Two casters share a rocking beam, and this part hangs that beam under the robot's floor. Take the middle of the pivot axis as datum; the axis runs fore and aft.

The floor's flat underside is 28 mm above it. The floor is 6 mm thick, with four 9 mm holes for M8 x 20 screws from above, 80 apart along the axis and 40 across. The beam's two cheeks stand 116 mm apart inside, and its web's top face lies 26 mm below the axis. The beam turns on a 16 mm shoulder screw in two flanged plastic bushes, 18 outside, 16 long behind a flange 1 mm thick.

The beam rocks 3 degrees either way. It carries up to 700 N, which the casters' trail can shift 38 mm along the axis. Dry, dusty halls. We need 60 a year.

A plain block does this job. At 60 a year I mill it from 6061-T6 bar: one bore, four threads, flat faces.

It is 113.2 mm long. With two 1 mm bush flanges that makes 115.2 between cheeks 116 apart, so the beam has 0.8 mm of end play and doesn't bind. The 18 mm bore takes the bushes with a press fit at either end, about 97 mm apart between their middles. The shifted load adds 700 × 38 / 97 = 274 N to the 350 on one bush. That is 624 / (16 × 16) = 2.4 MPa, light for plastic.

The block is 60 mm wide and 46 high. It ends 18 mm below the axis, which leaves 9 mm of metal under the bore and 8 mm to the web. At 3 degrees the web rises only 1.6 mm at the block's edge. The M8 threads are 18 mm deep, for screws that reach 14 past the floor, and their holes stay more than 8 mm from the bore.

CAD program (build123d, mm):

```python
"""Pivot block. z counts up from the ground under the wheels, so the pivot axis lies at z = 158, along x."""

from functools import cache
from build123d import *

REAR_FLOOR_Z = 186
ROCKER_T = 4
ROCKER_W = 124
PIVOT_Z = 158
PITCH = {2: 0.4, 2.5: 0.45, 3: 0.5, 4: 0.7, 5: 0.8, 6: 1, 8: 1.25, 12: 1.75, 16: 2}
DOWN = (Align.CENTER, Align.CENTER, Align.MAX)
CUT = Mode.SUBTRACT


def corners(dx, dy, x=0, y=0):
    return [(x + i * dx / 2, y + k * dy / 2) for i in (-1, 1) for k in (-1, 1)]


def frame(origin, z, x=None):
    return Plane(origin, x_dir=x, z_dir=z).location


def disc(d, z0, z1, places=((0, 0),), mode=Mode.ADD, on=Location()):
    with Locations(*(on * Pos(*p, (z0 + z1) / 2) for p in places)):
        Cylinder(d / 2, abs(z1 - z0), mode=mode)


def holes(d, z0, z1, places=((0, 0),), on=Location()):
    disc(d, z0, z1, places, CUT, on)


def block(xs, ys, zs, mode=Mode.ADD, on=Location()):
    with Locations(on * Pos(sum(xs) / 2, sum(ys) / 2, sum(zs) / 2)):
        Box(*(abs(b - a) for a, b in (xs, ys, zs)), mode=mode)


def tapped(m, depth, mouths):
    """Blind threads along -z of each mouth; the core hole runs three pitches further."""
    with Locations(*mouths):
        Cylinder(m / 2, depth, align=DOWN, mode=CUT)
        Cylinder(round(m - PITCH[m], 1) / 2, depth + 3 * PITCH[m], align=DOWN, mode=CUT)


def mouths(places, z, down=False, on=Location()):
    """Screw places on a level face that looks up, or down."""
    return [on * Pos(*p, z) * Rot(180 * down, 0, 0) for p in places]


BLOCK_L = ROCKER_W - 2 * ROCKER_T - 2.8
ALONG_PIVOT = frame((0, 0, PIVOT_Z), (1, 0, 0), (0, 1, 0))


@cache
def make_pivot_block():
    with BuildPart() as piece:
        block((-BLOCK_L / 2, BLOCK_L / 2), (-30, 30), (PIVOT_Z - 18, REAR_FLOOR_Z))
        holes(18, -BLOCK_L / 2, BLOCK_L / 2, on=ALONG_PIVOT)
        tapped(8, 18, mouths(corners(80, 40), REAR_FLOOR_Z))
    return piece.part


result = make_pivot_block()
```
